Each end of the scrubbing deck has a rubber skirt that keeps the water in, and next to it a belt drive in a hood that is open on the outside. One part should back the skirt and close the hood. It comes off by hand whenever a roller is changed.

Datum: the deck's middle, at floor level. Three standoffs for M5 screws end in one plane, at −135, 0 and +135 mm, 146 mm up. The skirt is 3 mm rubber, 310 long, from the floor to 158 mm, with holes to match. The hood's open side lies 2 mm behind the standoffs' plane. It is 108 mm wide, centred at −72.5, and its top is at 268.5 mm.

The deck can sink 16 mm as the brushes wear, and no metal may touch the floor then. The only load is the skirt's drag. The other end uses the same part, turned round. 600 a year.

Both jobs lie in one plane, so this is a single flat plate: 2 mm stainless 304, laser cut. It needs no fold and no paint, which wet hands and grit would soon chip at the screws.

The lower part is 310 mm long and runs up to 158 mm, the same as the skirt, so it supports the rubber over its whole length. Its lower edge is 30 mm above the floor. With the deck sunk by 16 mm, 14 mm remain, and only rubber sweeps the floor.

From there a tower 108 mm wide rises to 268.5 mm, which matches the hood's width and top. The 2 mm gap behind it means that the plate seats on the standoffs and not on the hood's edge.

Three 5.5 mm holes take the M5 screws with some play, so it goes back on easily. All corners are rounded to 3 mm for the hands that lift it off.

The part in CadQuery (millimetres):

```python
"""Skirt carrier. Backs the skirt, and is the lid of the belt's hood.

y and z count from the deck's middle at floor level; x = 0 is the plane of the standoffs' ends, and x points outward.
"""

import cadquery as cq

ROLLER_R = 70
ROLLER_PITCH = 145
BELT_CENTRES = 146.5
TOWER_HALF = 54
BRUSH_MOTOR_Z = ROLLER_R + BELT_CENTRES
TOWER_TOP = BRUSH_MOTOR_Z + 52
SKIRT_LENGTH = 310
SKIRT_SCREWS = (-135, 0, 135)
SKIRT_SCREW_Z = 146
CARRIER_SHEET = 2

SKIRT_TOP = SKIRT_SCREW_Z + 12
SKIRT_R = 3
SKIRT_HOLE = 5.5

half, (rear, front) = SKIRT_LENGTH / 2, (s * TOWER_HALF - ROLLER_PITCH / 2 for s in (-1, 1))
outline = [(-half, 30), (half, 30), (half, SKIRT_TOP), (front, SKIRT_TOP), (front, TOWER_TOP), (rear, TOWER_TOP), (rear, SKIRT_TOP), (-half, SKIRT_TOP)]

result = (
    cq.Workplane("YZ")
    .polyline(outline)
    .close()
    .extrude(CARRIER_SHEET)
    .edges("|X")
    .fillet(SKIRT_R)
    .faces(">X")
    .workplane(origin=(0, 0, 0))
    .pushPoints([(y, SKIRT_SCREW_Z) for y in SKIRT_SCREWS])
    .hole(SKIRT_HOLE)
)
```
